Design the moving body that lowers a cold comb and a solder needle beside a hot iron, 15 mm down and up once a cycle. Positions are from the middle of the cable carrier's rear edge, x to the right and y to the back; z is the height above the line of the cores, with the body raised. A cylinder rod with M4 thread, which ends at z = 46, drives it at (-28, -22) with up to 53 N. It carries three things: a 6 mm guide pin at (-28, -4), a 4 mm pin at (-8, -20) that enters and aligns the cable carrier below, and the comb's plate. That plate, which also holds the needle, lies against a face at y = 6.2, from x = 26 to 42, and has two 3.4 mm holes 8 mm apart, at x = 30 and 38 and z = 50. The iron's barrel, 13 mm across, moves at (0, 10), and a fixed bracket stands left of x = -36. One per machine, 60 machines a year.

The drive is on one side of the iron and the comb on the other, so the body has to go round. A U-shaped block does that, with its middle arm in front. The arm and the right leg stay 19.5 mm from the barrel, and the left leg stops 1 mm short of the fixed bracket.

It is milled from 6061 plate, because the pins' positions set where the cores land, and light metal suits a small cylinder. Anodising protects it from flux.

At 18 mm thick, the block gives both pins a long press fit that keeps them square. The arm is 14 mm wide. A push of 53 N under the iron bends it most at the right leg, with 53 x 26 = 1,380 N mm, or 1.8 MPa. The comb pushes about 30 mm behind the arm's middle, so it also twists the arm with 53 x 30 = 1,590 N mm, or about 2 MPa of shear. 6061-T6 yields at about 275 MPa, so strength isn't in doubt.

The rod screws into an M4 thread and is locked by a nut. Two M3 threads in the right leg's end face take the comb's plate. The inner corners have 4 mm radii for the cutter.

The part in FreeCAD (millimetres):

```python
"""Guide block."""

import FreeCAD as App
import Part
from FreeCAD import Vector

DOWN, FRONT = Vector(0, 0, -1), Vector(0, -1, 0)
COARSE = {3: 0.5, 4: 0.7, 5: 0.8, 6: 1, 8: 1.25, 10: 1.5, 12: 1.75, 16: 2}  # ISO 261 pitches
LEAD_IN = 0.5
PILOT_AT = (-8, -20)
GUIDE_ROD_AT = (-28, -22)
GUIDE_PIN_AT = (-28, -4)
PRESSER_Y = (6.2, 7.2)
PRESSER_LEG = (26, 42)
PRESSER_SCREWS = [(30, 50), (38, 50)]
GUIDE_BLOCK_OUTLINE = [(-35, -30), (PRESSER_LEG[1], -30), (PRESSER_LEG[1], PRESSER_Y[0]), (PRESSER_LEG[0], PRESSER_Y[0]), (PRESSER_LEG[0], -16, 4), (-20, -16, 4), (-20, 4), (-35, 4)]
GUIDE_BLOCK_Z = (36, 54)


def drill(shape, points, way, d, depth):
    return shape.cut([Part.makeCylinder(d / 2, depth, Vector(*point), way) for point in points])


def tap(shape, points, way, m, depth):
    """Blind threads, drilled three pitches deeper."""
    pitch = COARSE[m]
    shape = drill(shape, points, way, m, depth)
    return drill(shape, points, way, round(m - pitch, 1), depth + 3 * pitch)


def seat(shape, point, way, d, depth):
    """A bore with a lead-in."""
    shape = drill(shape, [point], way, d, depth)
    return shape.cut(Part.makeCone(d / 2 + LEAD_IN, d / 2, LEAD_IN, Vector(*point), way))


def slab(corners, span):
    """Extrudes an outline between two heights. A corner's third number is its fillet radius."""
    low, high = span
    points = [Vector(corner[0], corner[1], low) for corner in corners]
    shape = Part.Face(Part.makePolygon(points + points[:1])).extrude(Vector(0, 0, high - low))
    for corner in corners:
        if len(corner) == 3:
            middle = Vector(corner[0], corner[1], (low + high) / 2)
            edges = [e for e in shape.Edges if e.CenterOfMass.distanceToPoint(middle) < 1e-4]
            shape = shape.makeFillet(corner[2], edges)
    return shape


bottom, top = GUIDE_BLOCK_Z
guide = slab(GUIDE_BLOCK_OUTLINE, GUIDE_BLOCK_Z)
guide = drill(guide, [(*GUIDE_ROD_AT, top)], DOWN, 4, top - bottom)  # M4
guide = seat(guide, (*GUIDE_PIN_AT, top), DOWN, 5.98, top - bottom)
guide = seat(guide, (*PILOT_AT, top), DOWN, 3.99, top - bottom)
guide = tap(guide, [(x, PRESSER_Y[0], z) for x, z in PRESSER_SCREWS], FRONT, 3, 8)

result = guide
Part.show(result)
```
